To read a motor's angle we glue a thin magnet ring, 56 mm outside, 41 mm bore and 1 mm thick, to something that turns with the shaft. Design that something, 1,200 a year.

Zero is the face on which the ring is glued; plus is toward the sensor chip.

- The shaft is 23.96 mm with no shoulder, and ends at +0.3. It has one flat, 0.2 mm deep and 3 mm long, centred at −3.2.
- The chip's face is at +1.4, which leaves a 0.4 mm gap to the ring. The fitter sets this with a gauge, so the part must slide 0.5 mm either way before it is locked.
- Locking is from the side, through holes at −3.2, on the flat's line and 90° from it.
- A fixed bearing boss, 43 mm across, stands at −5.7.

Speed is 2,020 rpm, indoors, and it drives nothing else.

The ring must run true and stay where the gauge put it. I turn a flanged hub from 6061, which does not disturb the magnet's field.

The flange is 56 mm across and 1.2 mm thick, and backs the whole ring. A 40.95 mm step centres the ring's bore. It is 0.8 mm high, so it stays 0.2 mm below the ring's face and the gauge touches the ring only.

Behind the flange is a 32 mm collar, 4 mm long. It ends at −5.2 and leaves the 0.5 mm of travel before the boss. Its 4 mm wall takes two M2.5 set screws at −3.2, 90° apart. One finds the flat and the other pushes square to it, which takes up the bore's play in both directions. With a 24 mm bore, the ring sits at most 0.02 + 0.025 = 0.045 mm off centre, from the play on the shaft and on the step.

The part in FreeCAD (millimetres):

```python
"""Motor encoder hub. Zero is the ring's seat, as in the brief, but here plus z runs away from the sensor chip."""

import FreeCAD as App
import Part
from FreeCAD import Vector

SET_ANGLES = (0, 90)
SCALE_D = 56
SCALE_BORE = 41
HUB_DISC_T = 1.2
HUB_STEP = 0.8
HUB_WALL = 4
MOTOR_HUB_L = 4
MOTOR_HUB_BORE = 24


def corners(rows):
    """The section's corners in the XZ plane, with its chamfers cut."""
    plain, out = [Vector(row[0] / 2, 0, row[1]) for row in rows], []
    for k, (row, here) in enumerate(zip(rows, plain)):
        near = (plain[k - 1], plain[(k + 1) % len(rows)])
        out += [here + (other - here).normalize() * row[2] for other in near] if len(row) > 2 else [here]
    return out


def section(rows):
    points = corners(rows)
    return Part.Face(Part.makePolygon(points + points[:1]))


def radial(shape):
    """Copies on the set screws' lines."""
    return [shape.rotated(Vector(0, 0, 0), Vector(0, 0, 1), angle) for angle in SET_ANGLES]


def hub_rows(bore, length):
    """An encoder hub, from the seat of its magnet ring."""
    end = HUB_DISC_T + length
    return [(bore, -HUB_STEP, 0.3), (SCALE_BORE - 0.05, -HUB_STEP, 0.3), (SCALE_BORE - 0.05, 0), (SCALE_D, 0, 0.2), (SCALE_D, HUB_DISC_T, 0.2),
            (bore + 2 * HUB_WALL, HUB_DISC_T), (bore + 2 * HUB_WALL, end, 0.3), (bore, end, 0.3)]


bore = MOTOR_HUB_BORE
length = MOTOR_HUB_L

hub = section(hub_rows(bore, length)).revolve(Vector(0, 0, 0), Vector(0, 0, 1), 360)
hole = Part.makeCylinder(2.5 / 2, HUB_WALL + 1, Vector(bore / 2 + HUB_WALL, 0, HUB_DISC_T + length / 2), Vector(-1, 0, 0))
for cutter in radial(hole):
    hub = hub.cut(cutter)

result = hub
Part.show(result)
```
